- Job: line the hollow middle of a robot joint, protect the wires there, and carry the ring that shows the joint's angle.
- Datum: a shoulder in the joint's output flange, with a 15 mm opening. The flange's 18 mm bore runs from there to 18; the tube is pressed in.
- Motor shaft: turns round the tube at up to 2400 rpm, with a 19 mm bore. A plain bush in its end, 18.01 to 18.05 mm inside once fitted, lies from 143.9 to 149.9.
- Angle ring: a magnet with a 17 mm bore, from 151.1 to 154.5, lightly pressed on and removable. A magnetic sensor reads it.
- Circuit board: a 21 mm hole, upper face at 158.1.
- Wires: a loose bundle of about 5 mm that twists one turn each way.
- 400 a year.

The tube sits inside a magnetic encoder, so I use 304 stainless, which is practically non-magnetic and does not rust beside the wires. Precision tube with a 15 mm bore needs little turning, and the bore matches the flange's opening, so the wires meet no step.

Three diameters are ground between centres. The press seat is 18.03 mm for the flange's 18 mm bore. The journal is 17.96 mm, which leaves 0.05 to 0.09 mm of play in the bush. The ring's seat is 17.015 mm, a light press that a puller can undo, and the step before it sets the ring's height.

The tube is 158.1 mm long and ends level with the board's upper face, so the twisting wires cannot rub on the edge of the board's hole. Its ends are chamfered inside.

CAD program (CadQuery, mm):

```python
"""Cable tube L. The flange's shoulder, from which the brief measures, lies at z = -4."""

import math
import cadquery as cq

LEAD_IN = 0.5
SLIP = 0.04  # comes off the journal, which runs in the bush
TIGHT = 0.03  # goes on a shaft that is pressed in
LIGHT = 0.015  # goes on the ground seat of a ring that must come off again
BOARD_T = 1.6
OUTPUT_FACE = 2
BOARD_LIFT = 10
SHIM = 1
TUBE_STOP = 2
ENCODER_SHOULDER = 4.6  # from the brake's back

web, pilot_long = 8, 12
tube_d, tube_bore = 18, 15
gear_z = 57
seal, bearing = (40, 5), (25, 47, 12)
core, winding = 27, 7
brake = (100, 17)

# the levels of the joint's stack
bearing_z = gear_z + seal[1] + 1.5
core_z = bearing_z + bearing[2] + 1.5
core_end = core_z + core
wall_z = core_end + winding + 2
rear_bearing_z = wall_z - 2
brake_z = rear_bearing_z + bearing[2] + SHIM + 1.5
brake_end = brake_z + brake[1]
board_z = brake_end + BOARD_LIFT
tube_end = tube_d - 1


def half_section(points):
    """The half section through (diameter, z) points, to be revolved about z."""
    return cq.Workplane("XZ").polyline([(d / 2, z) for d, z in points]).close()


def steps(z, *lands, inside=False, chamfer=LEAD_IN):
    """A turned contour from z through lands of (diameter, end), with a lead-in on every edge that stands out."""
    cut, points = (2 if inside else -2) * chamfer, []
    for k, (d, end) in enumerate(lands):
        proud = [not 0 <= n < len(lands) or (lands[n][0] - d) / cut > 0.99 for n in (k - 1, k + 1)]
        points += [(d + cut, z), (d, z + chamfer)] if proud[0] and d else [(d, z)]
        points += [(d, end - chamfer), (d + cut, end)] if proud[1] and d else [(d, end)]
        z = end
    return [p for k, p in enumerate(points) if k == 0 or math.dist(p, points[k - 1]) > 1e-6]


def cable_tube_contours():
    """Three ground diameters: the seat that is pressed into the flange, the journal that runs in the bush, and the seat of the output encoder ring."""
    start, end = OUTPUT_FACE - web + TUBE_STOP, board_z + BOARD_T
    return (steps(start, (tube_d + TIGHT, OUTPUT_FACE + pilot_long), (tube_d - SLIP, brake_end + ENCODER_SHOULDER), (tube_end + LIGHT, end), chamfer=0.2),
            steps(start, (tube_bore, end), inside=True, chamfer=0.5))


outside, inside = cable_tube_contours()
tube = half_section(outside + inside[::-1]).revolve(360, (0, 0, 0), (0, 1, 0))

result = tube
```
